Holds a guide ring beside a robot's elbow; three process hoses slide through it along x.

- Datum: the rear one of two M6 threads in a flat pad on the housing. x forward, y out from the pad (to the robot's right), z up. The other thread is at x 12.
- The pad reaches 12 mm above the threads, and from x -21 to 21. A stop for the arm stands 38 mm out from it, up to z -20.
- Guide: nylon, M75 x 1.5, thread 12 mm long, with a head 86 mm across. Its centre is at y 59, z 62, and the head bears at x -12. A locknut 5 mm thick and 86 across goes behind.
- Load: about 20 N of hanging hose, plus the drag of sliding.
- Swings with the arm in a dusty, wet shop.
- 1,500 a year.

The pad faces sideways and the guide faces forwards, so the piece is an angle: one leg on the pad, one standing out with an eye. A single fold in sheet does that, with no weld.

The guide limits the thickness. Its thread is 12 mm and the nut takes 5, so at most 7 remain; I use 4 mm S355, which leaves 3 mm of thread showing. The hole is 75.6 mm and the eye has a radius of 45, which backs the 86 mm head and nut fully and leaves a rim of 7.2 mm.

Straight edges run from the eye to a fold 116 mm high, so the eye has a broad root. The inside bend radius is 5 mm, and the rear screw's head clears it by 2 mm. The blank is laser-cut and folded, the screw holes are drilled, and it is tumbled and painted.

CAD program (CadQuery, mm):

```python
"""Hose bracket, in the elbow housing's axes: the brief's datum lies at (112, -90, 170), and out from the pad is -y."""

import math
import cadquery as cq


def polar(r, angle, centre=(0, 0)):
    return centre[0] + r * math.cos(math.radians(angle)), centre[1] + r * math.sin(math.radians(angle))


CLEAR = {3: 3.4, 4: 4.5, 5: 5.5, 6: 6.6, 8: 9, 10: 11, 12: 13.5, 16: 17.5}
RIGHT_PAD = (-90, (112, 128), 42, 108)  # y, centre in x and z, long, high
BRACKET_T, BRACKET_BEND, BRACKET_X, BRACKET_Z, BRACKET_END = 4, 5, (96, 133), (160, 276), 45
BRACKET_HOLES = [(112, 170), (124, 170)]
HOSE_EYE = (-149, 232)
HOSE_GUIDE = {"bore": 63, "d": 75, "width": 12}


def belt(workplane, circles):
    """The outline of a belt laid anticlockwise round circles (u, v, radius)."""
    pairs = list(zip(circles, circles[1:] + circles[:1]))
    ways = [math.degrees(math.atan2(b[1] - a[1], b[0] - a[0]) - math.acos((a[2] - b[2]) / math.dist(a[:2], b[:2]))) for a, b in pairs]
    path = workplane.moveTo(*polar(circles[0][2], ways[-1], circles[0]))
    for k, (a, b) in enumerate(pairs):
        middle = ways[k - 1] + (ways[k] - ways[k - 1]) % 360 / 2
        path = path.threePointArc(polar(a[2], middle, a), polar(a[2], ways[k], a)).lineTo(*polar(b[2], ways[k], b))
    return path.close()


(x0, x1), (z0, z1), y, t = BRACKET_X, BRACKET_Z, RIGHT_PAD[0], BRACKET_T
root = y - BRACKET_BEND - t - 6

angle = (
    cq.Workplane("XY", origin=(0, 0, z0))
    .moveTo(x1, y)
    .lineTo(x0 + BRACKET_BEND + t, y)
    .tangentArcPoint((x0, y - BRACKET_BEND - t), relative=False)
    .lineTo(x0, root)
    .lineTo(x0 + t, root)
    .lineTo(x0 + t, y - t - BRACKET_BEND)
    .tangentArcPoint((x0 + t + BRACKET_BEND, y - t), relative=False)
    .lineTo(x1, y - t)
    .close()
    .extrude(z1 - z0)
)
side = cq.Workplane("YZ", origin=(x0, 0, 0))
arm = belt(side, [(root, z0 + 5, 5), (root, z1 - 5, 5), (*HOSE_EYE, BRACKET_END)]).extrude(t)
screw_holes = cq.Workplane("XZ", origin=(0, y, 0)).pushPoints(BRACKET_HOLES).circle(CLEAR[6] / 2).extrude(t)
hose_hole = cq.Workplane("YZ", origin=(x0, 0, 0)).center(*HOSE_EYE).circle((HOSE_GUIDE["d"] + 0.6) / 2).extrude(t)

result = angle.union(arm).cut(screw_holes).cut(hose_hole)
```
